- Rotating top of a drone's outer-rotor motor: it joins magnet ring, shaft and propeller.
- Datum: the motor's mounting face, z up on the axis.
- Magnet ring: 104 mm outside, 100.4 mm bore, top edge at z = 32; the magnets in its bore reach up to z = 28.
- Shaft: a 13.035 mm step for pressing in, below a head 19 mm across and 1.5 mm thick, whose top is at z = 43.4.
- Upper bearing: top at z = 30, bore 12 mm. A wave washer on its inner ring needs a 0.9 mm gap.
- The wound stator reaches z = 30.5 and 47 mm radius; it needs cooling air.
- Propeller: seat at z = 43.5, four M3 screws on a 25 mm circle.
- 112 N of thrust, 4.8 N m peak, up to 4,300 rpm; the finished rotor must be balanced.
- Spray mist. Quantity: 1,200 a year.

Everything here has to run true, so the lid is turned from 6061; the vents and screw holes are milled afterwards.

A spigot 3.5 mm long fits all round inside the magnet ring with 0.09 mm of interference and retaining compound. Peak torque puts only 4.8 / 0.05 = 96 N on that joint.

The top is a shallow closed cone, which sheds water. Underneath it is hollowed to a web 2 mm thick at its thinnest. The same recess takes balancing putty. Around the axis the metal stays 9.5 mm thick, to give the propeller screws their thread.

The shaft's head sits in a counterbore, so the thrust pulls the lid against the head and does not rely on the press fit. A central boss ends at z = 30.9 and bears on the wave washer. Six slots, 2.5 mm high, let air out through the wall just above the ring.

The part in CadQuery (millimetres):

```python
"""Motor lid."""

import math
import cadquery as cq

MOTOR_D = 104
BEARING_W = 6
BEARING_SPAN = 24
PRELOAD_GAP = 0.9  # the wave washer on the upper inner ring, 1.9 high when free
RING_TOP = 32
RING_BORE = 100.4
LID_UNDER, LID_RIM, LID_TOP, LID_FLAT, LID_EDGE = 35.5, 38, 43.5, 32, 0.8
LID_SPIGOT, LID_HOOP_R, LID_BORE = 3.5, 48, 13
LID_VENTS, LID_VENT_H, LID_VENT_ARC, LID_VENT_SAW = 6, 2.5, 36, 16
LID_HUB_Z, LID_BOSS_D, LID_RECESS_D, LID_RECESS_Z = 34, 17, 74, 38.2
PROP_PCD = 25
SHAFT_HEAD_D = 19
SHAFT_HEAD_H = 1.5
HEAD_SUNK = 0.1  # the head lies under the propeller's seat


def sin(angle):
    return math.sin(math.radians(angle))


def cos(angle):
    return math.cos(math.radians(angle))


def turned(profile):
    """A solid of revolution about z from (radius, z) corners."""
    return cq.Workplane("XZ").polyline(profile).close().revolve(360, (0, 0, 0), (0, 1, 0))


SPIGOT_D = RING_BORE + 0.09  # pressed into the magnet ring all round, with retaining compound; warmth tightens it
LID_FOOT, LID_BOSS_Z = RING_TOP - LID_SPIGOT, BEARING_SPAN + BEARING_W + PRELOAD_GAP
HEAD_TOP = LID_TOP - HEAD_SUNK
HEAD_Z = HEAD_TOP - SHAFT_HEAD_H
LID_PROFILE = [(LID_BORE / 2, LID_FOOT), (SPIGOT_D / 2 - 0.3, LID_FOOT), (SPIGOT_D / 2, LID_FOOT + 0.5), (SPIGOT_D / 2, RING_TOP), (MOTOR_D / 2, RING_TOP),
               (MOTOR_D / 2, LID_RIM - LID_EDGE), (MOTOR_D / 2 - LID_EDGE, LID_RIM), (LID_FLAT / 2, LID_TOP), (SHAFT_HEAD_D / 2 + 0.2, LID_TOP),
               (SHAFT_HEAD_D / 2 + 0.2, HEAD_Z), (LID_BORE / 2 + 0.4, HEAD_Z), (LID_BORE / 2, HEAD_Z - 0.4)]
PROP_SCREWS = [(PROP_PCD / 2 * cos(a), PROP_PCD / 2 * sin(a)) for a in (0, 90, 180, 270)]
VENT_PATH_R = LID_HOOP_R - 1 + LID_VENT_SAW / 2


def make_vent():
    """An arc slot with round ends, centred on +x."""
    a, r = LID_VENT_ARC / 2, LID_VENT_SAW / 2
    inner, outer = VENT_PATH_R - r, VENT_PATH_R + r
    tip_x = VENT_PATH_R * cos(a) - r * sin(a)
    tip_y = VENT_PATH_R * sin(a) + r * cos(a)
    return (
        cq.Workplane("XY", origin=(0, 0, LID_UNDER))
        .moveTo(inner * cos(a), -inner * sin(a))
        .threePointArc((inner, 0), (inner * cos(a), inner * sin(a)))
        .threePointArc((tip_x, tip_y), (outer * cos(a), outer * sin(a)))
        .threePointArc((outer, 0), (outer * cos(a), -outer * sin(a)))
        .threePointArc((tip_x, -tip_y), (inner * cos(a), -inner * sin(a)))
        .close()
        .extrude(-LID_VENT_H)
    )


def make_motor_lid():
    """The finished bell is balanced with putty in the lid's recess."""
    lid = turned(LID_PROFILE)
    for top, outer, inner in ((LID_UNDER, 2 * LID_HOOP_R, LID_FLAT), (LID_RECESS_Z, LID_RECESS_D, LID_FLAT), (LID_HUB_Z, LID_FLAT, LID_BOSS_D)):
        lid = lid.cut(cq.Workplane("XY").circle(outer / 2).circle(inner / 2).extrude(top))
    # the boss bears on the wave washer
    lid = lid.cut(cq.Workplane("XY", origin=(0, 0, LID_BOSS_Z)).circle(LID_FLAT / 2).extrude(-5))
    vent = make_vent()  # vents under the rim
    for n in range(LID_VENTS):
        lid = lid.cut(vent.rotate((0, 0, 0), (0, 0, 1), (n + 0.5) * 360 / LID_VENTS))
    return lid.cut(cq.Workplane("XY").pushPoints(PROP_SCREWS).circle(3 / 2).extrude(LID_TOP + 1))  # M3


result = make_motor_lid()
```
